Background: a folding arm is clamped shut by two links, and their common foot pin must be able to give slightly against a spring. The part to design holds that pin inside its housing and passes the pull on to the spring.

- The housing's bore is 8.5 mm, the tapping size of an M10 thread, and the part slides in it.
- A pin of 4.02 mm crosses the bore at right angles and is held tight in the part.
- Towards the pull, a stack of disc springs, 8 mm outside and 4.2 mm inside, starts 4 mm from the pin's axis. It is 5.1 mm long when loaded and ends on a flat set screw. The stack must stay centred.
- Force: 540 N, briefly 580 N.
- Rain reaches it, and nobody greases it.
- 1,200 a year.

A small round plug that slides in a wet, ungreased bore suits stainless bar, and 303 turns well. The body is 8.45 mm across, which leaves 0.05 mm in the bore. It reaches 3.5 mm behind the pin's axis and 4 mm in front, where its flat shoulder meets the springs.

From the shoulder a 4 mm spigot runs through the discs and keeps them centred. It is 4.5 mm long against 5.1 mm of loaded stack, so 0.6 mm remains before it could touch the set screw and bypass the springs. Its end is chamfered, so the discs thread on easily.

The cross hole is reamed to 4 mm in a jig, 0.02 mm under the pin, and so grips it. It leaves 2.2 mm of metal on each side, and 580 N over 4 x 8.45 mm presses with only 17 MPa.

The model, in FreeCAD:

```python
"""Link anchor. A plug round the links' foot pin, with a spigot that guides the disc springs."""

import FreeCAD as App
import Part
from FreeCAD import Vector

LEAD_IN = 0.5
LINK_PIN_D = 4
ANCHOR_D = 8.45
ANCHOR_BACK = 3.5
ANCHOR_FRONT = 4
ANCHOR_GUIDE = (4, 4.5)


def across(at, along, d, width):
    """A hole right through a section of that width, whose middle is at."""
    length = width + 2  # 1 mm past each side
    return Part.makeCylinder(d / 2, length, at - along * (length / 2), along)


def turned(profile):
    """A body of revolution about z, from (radius, z) corners."""
    points = [Vector(x, 0, z) for x, z in profile]
    face = Part.Face(Part.makePolygon(points + points[:1]))
    return face.revolve(Vector(0, 0, 0), Vector(0, 0, 1), 360)


ANCHOR_HOLE = across(Vector(0, 0, 0), Vector(0, 1, 0), LINK_PIN_D, ANCHOR_D)

r, (guide_d, guide_l) = ANCHOR_D / 2, ANCHOR_GUIDE
anchor = turned([
    (0, -ANCHOR_BACK),
    (r, -ANCHOR_BACK),
    (r, ANCHOR_FRONT),
    (guide_d / 2, ANCHOR_FRONT),
    (guide_d / 2, ANCHOR_FRONT + guide_l - LEAD_IN),
    (guide_d / 2 - LEAD_IN, ANCHOR_FRONT + guide_l),
    (0, ANCHOR_FRONT + guide_l),
])
anchor = anchor.cut(ANCHOR_HOLE)

result = anchor
Part.show(result)
```
